Needed: 36,000 coils a year, twelve for each motor, to go on stator teeth. The motor's other twelve teeth carry the mirrored coil, wound the other way round. Datum: x runs along the tooth from the motor's axis, y across it, z = 0 at mid-height.

- The tooth, with its insulation, is 2.2 mm wide and 8.45 mm high, edges R0.4. It is free from x 11.2 to 19.0 mm, where a shoe begins and slopes outward at 22°.
- A like coil stands 15° to one side, a mirrored one 15° to the other; keep 0.25 mm between them.
- The rotor passes at z +5.375 mm.
- Both ends leave toward -z; the start is on the +y side.
- Eight coils in series make a phase. With 1.1 T at radius 20.1 mm over 8.05 mm, and a winding factor of 0.933, the three phases must give 0.25 N m at 1.8 A amplitude.
- Resistance: 0.28 ohm at most, at 20 °C.
- The winding runs at 100 °C and above.

Torque sets the turns. With 36 a coil, the motor gives 3 × 8 × 36 × 0.933 × 1.1 × 0.0201 × 0.00805 = 0.143 N m/A, so 0.25 N m takes 1.75 A.

The wire is copper of 0.265 mm, 0.3 mm over its class H enamel, laid on the tooth by a winding needle. A mean turn is 22.3 mm long, and the coil has 0.0172 × 0.80/0.0552 = 0.25 ohm.

The first layer starts at x 11.8 mm and lays 23 turns outward to the shoe. There the wire climbs, and 13 turns come back on top. They end near x 14.9 mm because the slot narrows toward the axis; a full second layer would run into the next coil. As it is, neighbours stay 0.3 mm apart.

The bends follow the tooth's rounded edges, and the end turns reach z 4.85 mm, about 0.5 mm short of the rotor.

The part in build123d (millimetres):

```python
"""Coil. Here x = 0 is the first turn, 11.8 mm from the motor's axis."""

from build123d import *

TOOTH_W = 1.8
SHEET_T = 0.35
SHEETS = 23  # in the stator core
STACK_H = SHEETS * SHEET_T
CORE_COAT = 0.2  # epoxy in the slots and on both ends of the stack
COAT_EDGE_R = 0.4  # it draws back from a tooth's edges, and leaves 0.12 over them
WIRE_D = 0.3  # class H wire, 0.265 copper under its enamel, drawn as solid copper
INNER_TURNS, OUTER_TURNS = 23, 13  # the second layer ends before the slot narrows, so that neighbouring coils stay 0.3 apart
TURN_PITCH, LAYER_PITCH = 0.315, 0.32
SIDE_L = STACK_H + 2 * (CORE_COAT - COAT_EDGE_R)  # the straight of a turn, through the slot
INNER_TURN_W = TOOTH_W + 2 * CORE_COAT + WIRE_D
OUTER_TURN_W = INNER_TURN_W + 2 * LAYER_PITCH
INNER_BEND_R = COAT_EDGE_R + WIRE_D / 2
OUTER_BEND_R = INNER_BEND_R + LAYER_PITCH
HALF_TURNS = [  # each crossing of an end of the stack: its width, its step along the tooth, and the radius of its two bends
    *[(INNER_TURN_W, TURN_PITCH / 2, INNER_BEND_R)] * (2 * INNER_TURNS - 1),  # first layer, toward the shoe
    ((INNER_TURN_W + OUTER_TURN_W) / 2, TURN_PITCH / 2, OUTER_BEND_R),  # climb onto it
    (OUTER_TURN_W, -TURN_PITCH * 5 / 4, OUTER_BEND_R),  # step clear of the climb
    *[(OUTER_TURN_W, -TURN_PITCH / 2, OUTER_BEND_R)] * (2 * OUTER_TURNS - 2),  # second layer, back toward the yoke
]


def coil_start(hand):
    return Vector(0, hand * INNER_TURN_W / 2, -SIDE_L / 2)


hand = 1

heading, toward = Vector(0, 0, 1), Vector(0, -hand, 0)
with BuildPart() as coil:
    with BuildLine() as wire:
        straight = Line(coil_start(hand), coil_start(hand) + heading * SIDE_L)
        for width, step, radius in HALF_TURNS:
            for length in (width - 2 * radius, SIDE_L):
                corner = Plane(straight @ 1 + toward * radius, x_dir=-toward, z_dir=(step, 0, 0))
                add(corner * Helix(2 * abs(step), abs(step) / 2, radius, lefthand=hand * step < 0, mode=Mode.PRIVATE))
                end = corner.origin + heading * radius + (step / 2, 0, 0)
                heading, toward = toward, -heading
                straight = Line(end, end + heading * length)
    with BuildSketch(Plane(coil_start(hand))):
        Circle(WIRE_D / 2)
    sweep(path=wire.wire())

result = coil.part
```
